The jaws of an air gripper are clamped to square shaft ends so that they can be changed without opening the sealed body. This part is the removable half of one clamp.

- Datum: the shaft's axis. The jaw's clamping face is 0.2 mm in front of it.
- Shaft: a 14.96 mm square, flats parallel and square to the clamping face.
- Jaw: two M4 threads, 14 mm each side of the axis, for M4 x 20 screws of class 12.9.
- Along the shaft there is 11.35 mm between the thrust washer and the end disc.
- A switch flag circles the shaft at 22 mm; the part must stay inside it.
- The clamp carries 44 N m in normal work and 68 N m at most.
- Coolant, chips, frequent refitting.
- 1,200 a year.

It shares its load with the jaw and must not add much mass, so 7075-T6, milled from flat bar and tumbled.

The outside is a half round of 20 mm radius, 2 mm inside the flag's circle. The width is 11, a little under the room given. A 15 mm notch takes the rear half of the square, so the moment passes through flats and does not depend on friction.

The mating face starts 0.2 behind the axis. With the jaw's own 0.2 that leaves a 0.4 mm gap, and the screws pull the flats tight before the faces can touch.

The screw heads sit in 7.5 mm counterbores with their seats 8.5 mm from the axis, which gives about 11 mm of thread in the jaw. 4.25 mm of metal is left between each screw hole and the notch. The counterbores are sunk while the bar is still square, because they break out through the round.

CAD program (CadQuery, mm):

```python
"""Hub cap."""

import math

import cadquery as cq

FIT = 0.04  # slip fit, taken off the shaft
CLEAR = {3: 3.4, 4: 4.5, 8: 9, 10: 10.5}
SQUARE = 15
FORK_GAP = 64
HUB_R = 20
HUB_Y = 43
SPLIT = 0.2  # half of the gap that the cap screws draw on
NOTCH_X = (SQUARE - FIT) / 2
CAP_M = 4
CAP_SCREW_Z = 14
CAP_SINK_D, CAP_SEAT_X = 7.5, 8.5

split_z = math.sqrt(HUB_R**2 - SPLIT**2)

cap = (
    cq.Workplane("XZ")
    .moveTo(SPLIT, -split_z)
    .threePointArc((HUB_R, 0), (SPLIT, split_z))
    .close()
    .extrude((HUB_Y - FORK_GAP / 2) / 2, both=True)
    .cut(cq.Workplane("XY").box(2 * NOTCH_X, HUB_Y - FORK_GAP / 2, SQUARE))
    .copyWorkplane(cq.Workplane("YZ", origin=(HUB_R, 0, 0)))
    .pushPoints([(0, -CAP_SCREW_Z), (0, CAP_SCREW_Z)])
    .cboreHole(CLEAR[CAP_M], CAP_SINK_D, HUB_R - CAP_SEAT_X)
)

result = cap
```
